- Carries a relay's magnet on its base, returns the flux to the armature, and is the armature's hinge.
- Datum: the base's seat for heights, the yoke's rear plane for x (forward).
- Base: dowels 1.66 mm thick at x = 4.1, 3.3 either side; M2.5 screw from below at x = 5.3; a fence leaves 7.2 mm of width as far as x = 8.1.
- Core: axis at 11.8, tail 3.5 mm, riveted from behind, flush.
- Bobbin: reaches 20.1 high, with rear lips 14.3 apart.
- Armature: rocks on an edge at x = 16.1, height 22.4. It has a tongue 11.84 wide between side notches 1.62 high. Its narrowest iron is 13.2 mm²; don't go below that between core and armature.
- Spring: 2.7 N forward at height 24.8, on a hook 2.3 mm inside, near x = 7.
- The core's face is to finish 0.01 to 0.03 mm behind the hinge edge.
- 500,000 a year.

Foot, back and top leg are one strip of 1.5 mm DC01 steel, bent twice in a progressive die, then tapped and nickel plated.

- **Iron:** the back is 14 mm wide, to pass between the bobbin's lips. The foot narrows to 7 for the fence.
- **Spring post:** lanced out of the top leg, so it costs no extra piece. Its opening leaves 11.2 x 1.5 = 16.8 mm², still above the armature's 13.2. V-notches leave a 1.5 mm neck where the hook seats itself.
- **Hinge:** two posts, 12 mm apart and 1.1 long, enter the armature's notches with 0.08 mm a side. Reliefs beside them keep the armature off the corners' radii.
- **Grinding:** hinge edge and posts' tips carry stock and are ground together with the core's face after riveting. Bending alone can't hold 0.01 mm.
- **Fixing:** 1.6 mm notches press on the dowels and set the foot square. A 90° countersink takes the core's rivet flush.

The part in FreeCAD (millimetres):

```python
"""Yoke, drawn as ground; before that, its hinge edge and its posts' tips stand 0.3 further forward.
x runs across, y up from 6 below the base's seat, z forward from the yoke's rear plane (the brief's x). Constants in _X count forward from 12 ahead of that plane."""

import FreeCAD as App
import Part
from FreeCAD import Vector
from math import radians

SCREW_X = -6.7
SCREW_D = 2.5
SEAT_Y = 6
YOKE_X, YOKE_T, YOKE_R, YOKE_W = -12, 1.5, 0.8, 14
HINGE_X, HINGE_Y = 4.1, 28.4
REACH = HINGE_X - YOKE_X
BEND, YOKE_K = YOKE_R + YOKE_T, 0.38
YOKE_ALLOWANCE = radians(90) * (YOKE_R + YOKE_K * YOKE_T)
WING_W, WING = 17, (11, 15)
HINGE_W, POST_W, POST_L = 12, 1.6, 1.1
POST_RELIEF = (1.2, 0.5)  # beside each post, so that the armature lies on the hinge edge and not on a corner's radius
FOOT_W, FOOT_L, WAIST_Y = 7, 8, (10, 13.5)
DOWEL_D, DOWEL_X, DOWEL_SIDE = 1.6, -7.9, 3.3  # two notches in the foot, pressed on dowels of the base
HOOK_ROOT, HOOK_W, HOOK_H = 9.3, 2.8, 1.5  # the spring's post, and its height over the spring
NECK_W, NECK_H = 1.5, 0.2  # between the V-notches in which a hook of the spring seats itself
CORE_Y = 17.8
CORE_TAIL_D = 3.5
RIVET_D = 4.8
SPRING_Y = 30.8
SPRING_ARM = SPRING_Y - HINGE_Y

ACROSS, UP, FORWARD = Vector(1, 0, 0), Vector(0, 1, 0), Vector(0, 0, 1)


def symmetric(half):
    """The points of an outline from its right half, listed with y rising."""
    return [*half, *[(-x, y) for x, y in reversed(half)]]


def upright_face(outline, z):
    """The face within an outline in x and y."""
    points = [Vector(x, y, z) for x, y in outline]
    return Part.Face(Part.makePolygon([*points, points[0]]))


def level_face(outline, y):
    """The face within an outline in x and z."""
    points = [Vector(x, y, z) for x, z in outline]
    return Part.Face(Part.makePolygon([*points, points[0]]))


def round_leg(leg, radius):
    """A level leg with all its corners rounded but the two at the bend."""
    corners = [e for e in leg.Edges
               if abs(e.Vertexes[0].Y - e.Vertexes[-1].Y) > 0.1 and e.CenterOfMass.z > BEND + 0.1]
    return leg.makeFillet(radius, corners)


def hook_seat(root, y, top):
    """The right half of a post from root to top, with a V-notch for the spring's hook at y."""
    mouth = (HOOK_W - NECK_W + NECK_H) / 2
    return [(HOOK_W / 2, root), (HOOK_W / 2, y - mouth), (NECK_W / 2, y - NECK_H / 2), (NECK_W / 2, y + NECK_H / 2), (HOOK_W / 2, y + mouth), (HOOK_W / 2, top)]


def yoke_foot():
    outline = symmetric([(FOOT_W / 2, BEND), (FOOT_W / 2, FOOT_L)])
    foot = round_leg(level_face(outline, SEAT_Y).extrude(UP * YOKE_T), 1.5)
    dowel_z = DOWEL_X - YOKE_X
    notch = Part.makeCylinder(DOWEL_D / 2, YOKE_T, Vector(DOWEL_SIDE, SEAT_Y, dowel_z), UP).fuse(
        Part.makeBox(DOWEL_D, YOKE_T, DOWEL_D, Vector(DOWEL_SIDE, SEAT_Y, dowel_z - DOWEL_D / 2)))
    screw = Part.makeCylinder(SCREW_D / 2, YOKE_T, Vector(0, SEAT_Y, SCREW_X - YOKE_X), UP)
    return foot.cut([notch, notch.mirror(Vector(0, 0, 0), ACROSS), screw])


def yoke_back():
    outline = symmetric([(FOOT_W / 2, SEAT_Y + BEND), (FOOT_W / 2, WAIST_Y[0]), (YOKE_W / 2, WAIST_Y[1]), (YOKE_W / 2, HINGE_Y - BEND)])
    back = upright_face(outline, 0).extrude(FORWARD * YOKE_T)
    waist = [e for e in back.Edges
             if abs(e.Vertexes[0].Z - e.Vertexes[-1].Z) > 0.1
             and WAIST_Y[0] - 0.1 < e.CenterOfMass.y < WAIST_Y[1] + 0.1]
    return back.makeFillet(1, waist)


def yoke_top():
    """The top leg, with the opening that the spring's post leaves in it."""
    post, tip = HINGE_W / 2 + POST_W, REACH + POST_L
    outline = symmetric([(YOKE_W / 2, BEND), (YOKE_W / 2, WING[0]), (WING_W / 2, WING[0]), (WING_W / 2, WING[1]), (post, REACH), (post, tip),
                         (HINGE_W / 2, tip), (HINGE_W / 2, REACH - POST_RELIEF[1]), (HINGE_W / 2 - POST_RELIEF[0], REACH)])
    top = round_leg(level_face(outline, HINGE_Y).extrude(UP * -YOKE_T), 0.2)
    return top.cut(level_face(yoke_lance(), HINGE_Y).extrude(UP * -YOKE_T))


def yoke_hook(root=0):
    """The spring's post, which is lanced out of the top leg, with root more of its length."""
    return symmetric(hook_seat(-root, SPRING_ARM - YOKE_R, SPRING_ARM - YOKE_R + HOOK_H))


def yoke_lance():
    """The opening that the post leaves in the top leg."""
    return [(-x, HOOK_ROOT - YOKE_ALLOWANCE - y) for x, y in yoke_hook(YOKE_ALLOWANCE)]


top_bend = level_face(symmetric([(YOKE_W / 2, 0), (YOKE_W / 2, YOKE_T)]), HINGE_Y - BEND).revolve(
    Vector(0, HINGE_Y - BEND, BEND), ACROSS, 90)
foot_bend = level_face(symmetric([(FOOT_W / 2, 0), (FOOT_W / 2, YOKE_T)]), SEAT_Y + BEND).revolve(
    Vector(0, SEAT_Y + BEND, BEND), -ACROSS, 90)
hook = upright_face(yoke_hook(), HOOK_ROOT - BEND).extrude(FORWARD * YOKE_T)
hook.translate(UP * (HINGE_Y + YOKE_R))
hook_bend = upright_face(symmetric([(HOOK_W / 2, HINGE_Y - YOKE_T), (HOOK_W / 2, HINGE_Y)]), HOOK_ROOT).revolve(
    Vector(0, HINGE_Y + YOKE_R, HOOK_ROOT), ACROSS, 90)

core_hole = Part.makeCylinder(CORE_TAIL_D / 2, YOKE_T, Vector(0, CORE_Y, 0))
countersink = Part.makeCone(RIVET_D / 2, 0, RIVET_D / 2, Vector(0, CORE_Y, 0))

yoke = (
    yoke_back()
    .cut([core_hole, countersink])
    .multiFuse([top_bend, foot_bend, yoke_top(), yoke_foot(), hook_bend, hook])
    .removeSplitter()
)

result = yoke
Part.show(result)
```
